A pair of ears, one each side of a cylinder's eye, holds the 30 mm pin on which the cylinder swings by less than 3° while it pushes with up to 19 kN parallel to the plate below. The eye is 40 mm wide and 54 across; the plate's top lies 38 mm under the pin's axis and is 120 mm long, and screw heads on it begin 41 mm to each side of the eye's middle. That makes 240 ears a year, for indoor use.

Each ear takes half the thrust, 9.5 kN, at 38 mm above its foot. A foot 90 mm long and 12 mm thick sees 9,500 × 38 / 16,200 = 22 MPa, and the long foot also gives the weld its length. The pin presses on the 30 mm bore with 26 MPa, so S235 is enough and welds without trouble.

The top is a 30 mm radius round the pin, which leaves 15 mm of metal beside the bore. Straight flanks run from it to the ends of the foot. With 0.5 mm of play beside the eye, a 12 mm ear ends 32.5 mm from the middle and leaves room for a weld before the screw heads.

The outline is laser-cut. The bore is finished in line with its twin after welding, since two holes bored apart would bind the pin.

The part in CadQuery (millimetres):

```python
"""Clevis ear."""

import math
import cadquery as cq

CRANK = 80  # height of the pin's axis above the line through the pivots of the arm that carries the plate
PLATE_T = 12
PIN = 30
ARM_TOP = 30
EAR_HALF = 45
EYE_R = 27
EAR_RISE = CRANK - ARM_TOP - PLATE_T

# the sides run from the foot's corners, tangent to the round top
top_r = EYE_R + 3
touch = math.acos(top_r / math.hypot(EAR_HALF, EAR_RISE)) - math.atan2(EAR_RISE, EAR_HALF)
touch_x = top_r * math.cos(touch)
touch_y = top_r * math.sin(touch)

ear = (
    cq.Workplane("XY")
    .moveTo(-EAR_HALF, -EAR_RISE)
    .lineTo(EAR_HALF, -EAR_RISE)
    .lineTo(touch_x, touch_y)
    .threePointArc((0, top_r), (-touch_x, touch_y))
    .close()
    .moveTo(0, 0)
    .circle(PIN / 2)
    .extrude(PLATE_T)
)

result = ear
```
